- Two per vise, 10,000 a year. One is the pivot of a pipe vise's hinged frame; the other can be put through the opposite foot to lock the frame shut.
- Datum: the front face of the frame's foot. The foot is 22 mm thick, with an 11 mm slot in its middle that straddles a 9 mm lug.
- Holes: 11.5 mm in both lugs and the hinge foot, 11.8 mm in the other foot.
- Behind the foot come a toothed lock washer, 1 mm thick with a 9.9 mm bore, and a 3/8-16 nut, 8.3 mm high.
- The frame must turn freely with the nut fully tight, and stray little sideways.
- Pull across the bolt: 4.7 kN in rated use, 8.4 kN at worst.
- Removed and refitted by the user with hand tools; damp.

A plain bolt would squeeze the slotted foot when tightened and jam the hinge. This one has a shoulder 23 mm long, 1 mm more than the foot, and the nut tightens against that.

The shoulder is 11.4 mm, held to +0/-0.08, so the frame cannot stray far in the 11.5 mm holes. At 8.4 kN it sees 8,400 / (2 x 102) = 41 MPa in shear.

Behind the shoulder a short 8.5 mm neck keeps the washer from slipping off the shoulder, and a relief groove lets the nut run home. The bolt is 34.5 mm long under its head, so about 2 mm of thread shows behind the nut.

The low round head is 16.7 mm across, with a hexagon socket for a key. At 10,000 a year, cold heading 23MnB4 and rolling the thread wastes little steel. The bolt is then hardened to class 8.8 and zinc plated.

CAD program (CadQuery, mm):

```python
"""Hinge bolt. Round head, shoulder, a short neck that centres the washer, relief groove and thread."""

import math

import cadquery as cq

EDGE = 0.8  # height of the head's straight rim
HINGE_D = 11.5
YOKE_T = 22
BOLT_D = 9.525
SHOULDER_D, SHOULDER_L, BOLT_L = HINGE_D - 0.1, YOKE_T + 1, 34.5
BOLT_NECK_D, BOLT_GROOVE_D, GROOVE_FROM, GROOVE_TO = 8.5, 7.4, SHOULDER_L + 0.7, SHOULDER_L + 2.3
BOLT_HEAD_D = 16.7
BOLT_HEAD_H = 5
BOLT_SOCKET = 5.56
SOCKET_DEPTH = 3.5


def turned(points):
    """A solid of revolution about z from (radius, z) points."""
    return cq.Workplane("XZ").polyline(points).close().revolve(360, (0, 0, 0), (0, 1, 0))


def dome(diameter, height):
    """A round head that stands on z = 0."""
    rim, rise = diameter / 2, height - EDGE
    radius = (rim**2 + rise**2) / (2 * rise)
    middle = (rim / 2, height - radius + (radius**2 - (rim / 2) ** 2) ** 0.5)
    return (
        cq.Workplane("XZ")
        .moveTo(0, 0)
        .lineTo(rim, 0)
        .lineTo(rim, EDGE)
        .threePointArc(middle, (0, height))
        .close()
        .revolve(360, (0, 0, 0), (0, 1, 0))
    )


r, neck, groove = BOLT_D / 2, BOLT_NECK_D / 2, BOLT_GROOVE_D / 2
shank = turned([(0, -BOLT_L), (r - 1, -BOLT_L), (r, 1 - BOLT_L), (r, -GROOVE_TO), (groove, -GROOVE_TO), (groove, -GROOVE_FROM), (neck, -GROOVE_FROM),
                (neck, -SHOULDER_L), (SHOULDER_D / 2, -SHOULDER_L), (SHOULDER_D / 2, 0), (0, 0)])
socket = (
    cq.Workplane("XY", origin=(0, 0, BOLT_HEAD_H))
    .polygon(6, BOLT_SOCKET / math.cos(math.pi / 6))
    .extrude(-SOCKET_DEPTH)
)
bolt = shank.union(dome(BOLT_HEAD_D, BOLT_HEAD_H)).cut(socket)

result = bolt
```
